This plate closes the end of a rail cart and shields the tops of its wheels. Heights are above the rail, and widths from the cart's centreline.

- It stands against an end beam and two side channels, all from 460 to 640 high. The channels' outer faces are at 1,100.
- The deck lies over it at 640 and ends 12 mm beyond the beam's face. Its middle, out to 445 on each side, is a cover that lifts off.
- On each side, two 10 mm girder webs end at the same face, from 372 up to 460. They stand at 656 to 666 and 836 to 846, and their ends must be covered.
- The wheel sets behind reach 420 high.
- A warning beacon of 96 mm diameter hangs below the beam at 457, and must stay visible from the end.

The beam takes the deck's load; the plate takes knocks from boots and swinging loads. People brush past its edges. Two per cart, 120 a year.

The plate has to be deep in front of the wheels and shallow in the middle, so its outline does the work. I cut it by laser from 12 mm S235, which fills the space between the beam's face and the end of the deck.

It is 2,200 mm wide and 180 mm deep, like the beam behind it. On each side a lobe goes down to 335 mm above the rail, which covers the web ends with 37 mm to spare for a weld. The lobe is flat from 610 to 925 mm off centre, past both webs. Its inner slope starts at 505 mm, just where the beacon's edge ends, so the light stays in view.

The outline is symmetrical, and one plate fits either end of the cart. Its free edges are ground to a 0.5 mm chamfer for the sake of hands and paint. Edges that go under a weld stay as cut, except the outer top edge, which is ground from end to end. No weld hides it under the lift-off cover: left as cut, it would meet a hand with 890 mm of sharp edge when the cover is off. Under the fixed deck on either side, so small a chamfer does a weld no harm.

The part in build123d (millimetres):

```python
"""End plate. X is across the cart, and Y is up from 20 below the rail's head; Z = 0 lies against the beam."""

from build123d import *

RAIL_Z = 20
DECK_W = 2200
DECK_H = RAIL_Z + 650
DECK_T = 10
BEAM_H = 180
END_T = 12
LOBE_DEPTH = 315  # the end plate's lobes guard the wheels
LOBE_X = (505, 610, 925, 1045)
EDGE_BREAK = 0.5  # chamfer on the plates' cut edges that a hand meets
UNDER = DECK_H - DECK_T
BEAM_LOW = UNDER - BEAM_H


def outline(points, plane=Plane.XY):
    """A polygon; a third number rounds that corner."""
    with BuildSketch(plane) as sketch:
        Polygon(*[p[:2] for p in points], align=None)
        for x, y, radius in (p for p in points if len(p) == 3):
            fillet(sketch.vertices().sort_by_distance((x, y, 0))[0], radius)
    return sketch.sketch


def mirrored(half):
    """The points of a right half, and then those of the left."""
    return [*half, *[(-p[0], *p[1:]) for p in reversed(half)]]


def break_edges(plate, under=True, where=lambda x, y, z: True):
    """Chamfers a flat plate's outline on top and underneath, or those edges of it that welding leaves free."""
    faces = plate.faces().sort_by(Axis.Z)
    chamfer([edge for face in (faces[-1], faces[0])[:1 + under] for edge in face.outer_wire().edges() if where(*edge.center())], EDGE_BREAK)


lobe = DECK_H - LOBE_DEPTH
with BuildPart() as plate:
    extrude(outline(mirrored([*zip(LOBE_X, (BEAM_LOW, lobe, lobe, BEAM_LOW)), (DECK_W / 2, BEAM_LOW), (DECK_W / 2, UNDER)])), amount=END_T)
    break_edges(plate, where=lambda x, y, z: y < BEAM_LOW or z > 0)  # all round the outer face: the top edge lies bare when the cover is off

result = plate.part
```
